Each socket of an air coupler is shut by this valve, which the hose's plug pushes open. Take as datum the edge of a 6.3 mm bore on which the valve stops when shut, positive towards the plug. Just behind that edge lies a 7 x 1 O-ring as seat, in front of a 7.8 mm opening and a 9.4 mm chamber. The bore guides the valve up to 12.2 mm and widens to 7.5 mm between 0.65 and 4.15 mm. A locked plug has its 6.2 mm tip, with a 5 mm passage, at 10.65 mm and may go 1 mm further. The tip's seal is centred at 12.8 mm, and the valve may open only after the tip has passed that. A spring of 5 mm inside diameter, solid at about 7 mm, bears at −1.8 mm and works against an identical opposed valve, mirrored about −8.85 mm. At least 17.35 mm², the area of a 4.7 mm bore, must stay open; 40,000 a year.

With the tip locked at 10.65 mm, a nose reaching 12.25 mm gives 1.6 mm of lift, and the plug meets it 0.55 mm past the seal's middle. At that lift the 40° cone leaves a ring of 17.8 mm², the narrowest place.

The nose is a 6.2 mm tube with a 5 mm bore, 0.1 mm loose in its guide. Air leaves it by a 4.2 mm cross port, which lies mostly in the widened part of the bore when the valve is open, and runs along a 3.4 mm stem to the seat. The head is 7.6 mm across, so it passes the 7.8 mm opening.

Behind it a 4.7 mm spigot centres the spring. It ends 2.8 mm short of the mirror plane, so the two valves meet with the spring still 8.5 mm long, clear of solid.

Free-cutting brass bar suits it: drilled, turned and parted in one chucking, then cross-drilled in a jig and tumbled.

The model, in FreeCAD:

```python
"""Poppet."""

import math

import FreeCAD as App
import Part
from FreeCAD import Vector

MOUTH_AT = 33.5
BREAK = 0.15  # broken edges
TIP_D = 6.2
PASSAGE = 5
PLUG_DEPTH = 14
TIP_BORE = TIP_D + 0.1
TIP_AT = MOUTH_AT - PLUG_DEPTH
LEDGE_AT = 8
POCKET_H = 0.85
NOSE_CHAMFER = 0.35
LIFT, TRAVEL = 1.6, 2.8  # with the plug locked; until the spigots of both poppets meet
HEAD_D, HEAD_T, HEAD_ANGLE, SPIGOT_D = 7.6, 1.8, 40, 4.7
STEM_D, GUIDE_FROM, GUIDE_ANGLE = 3.4, 4.6, 35
PORT_D, PORT_Z, PASSAGE_FROM = 4.2, 5, 5.5
SHUT_AT = LEDGE_AT + POCKET_H
NOSE_L, TAIL_L = TIP_AT + LIFT - SHUT_AT, SHUT_AT - TRAVEL
RIM_Z, STEM_FROM = ((TIP_BORE - d) / 2 / math.tan(math.radians(HEAD_ANGLE)) for d in (HEAD_D, STEM_D))
STEM_TO = GUIDE_FROM - (TIP_D - STEM_D) / 2 / math.tan(math.radians(GUIDE_ANGLE))


def section(*corners):
    """Half section of a turned shape, from its corners as (diameter, z)."""
    points = [Vector(d / 2, 0, z) for d, z in corners]
    return Part.Face(Part.makePolygon(points + points[:1]))


# spigot, head, stem and drilled guide
poppet = section(
    (0, -TAIL_L), (SPIGOT_D - 2 * NOSE_CHAMFER, -TAIL_L), (SPIGOT_D, NOSE_CHAMFER - TAIL_L), (SPIGOT_D, -HEAD_T),
    (HEAD_D, -HEAD_T), (HEAD_D, RIM_Z), (STEM_D, STEM_FROM), (STEM_D, STEM_TO), (TIP_D, GUIDE_FROM),
    (TIP_D, NOSE_L - BREAK), (TIP_D - 2 * BREAK, NOSE_L), (PASSAGE, NOSE_L),
    (PASSAGE, PASSAGE_FROM), (0, PASSAGE_FROM - PASSAGE / 2 / math.tan(math.radians(59))),
).revolve(Vector(0, 0, 0), Vector(0, 0, 1), 360)

# the port stays inside the 6.3 mm bore and its widened part, clear of the seat and of the tip's seal
port = Part.makeCylinder(PORT_D / 2, HEAD_D, Vector(0, -HEAD_D / 2, PORT_Z), Vector(0, 1, 0))

result = poppet.cut(port)
Part.show(result)
```
